The boom of a pick-and-place arm is a hollow box of 3 mm aluminium sheet. Two side plates are screwed to its tip and carry the wrist. Screws through hollow sheet would crush it, so something must fill the box there and take the threads. The datum is the boom's open end, measuring inward.

- Inside the box: 44.45 mm between the side walls and at least 57.9 mm high, with 4 mm bend radii in the corners. The box is two channels, welded together along their lips.
- Screws: two M8 × 30 from each side, on the boom's centreline at 14 and 40 mm. Under each head lie 9.5 mm of side plate and 3 mm of wall.
- Load: 200 N at the wrist pin, 60 mm beyond the open end, reversing about 35 times a minute.
- It travels with the arm, so keep it light.
- 25 a year.

The wrist load acts 87 mm from the middle of the screws: 200 × 87 = 17.4 N·m. Over their 26 mm spacing that is about 670 N, plus 100 N of direct load, shared by the two side plates. Each screw sees about 385 N, so aluminium threads are enough. I choose 6061-T6 for its low mass.

The plug is sawn from 44.45 mm square bar, just as wide as the room between the walls, and is 50 mm long. That leaves no play for bar that comes slightly over size, so the plug is laid in before the two channels are welded together. It leaves 6.7 mm above and below, so it clears the bends in the sheet.

Two M8 threads run right through, 12 mm from each end. The opposing screws share them: each engages 17.4 mm, about twice its diameter, and their tips stay nearly 10 mm apart. A jig sets the holes to match the boom. The plug ends 2 mm inside the opening.

The model, in FreeCAD:

```python
"""Boom plug. x runs along the boom from its crank pivot to the wrist; the open end, the brief's datum, is at x = 490, and inward is -x. The screws lie along z."""

import FreeCAD as App
import Part
from FreeCAD import Vector

BOOM_INSIDE = 44.45
BOOM_TIP_END = 490
PLUG_LONG = 50
CHEEK_HOLES = (450, 476)
CHEEK_SCREW_D = 8

plug = Part.makeBox(
    PLUG_LONG, BOOM_INSIDE, BOOM_INSIDE,
    Vector(BOOM_TIP_END - 2 - PLUG_LONG, -BOOM_INSIDE / 2, -BOOM_INSIDE / 2),
)
for x in CHEEK_HOLES:
    plug = plug.cut(Part.makeCylinder(CHEEK_SCREW_D / 2, 2 * BOOM_INSIDE, Vector(x, 0, -BOOM_INSIDE)))

result = plug
Part.show(result)
```
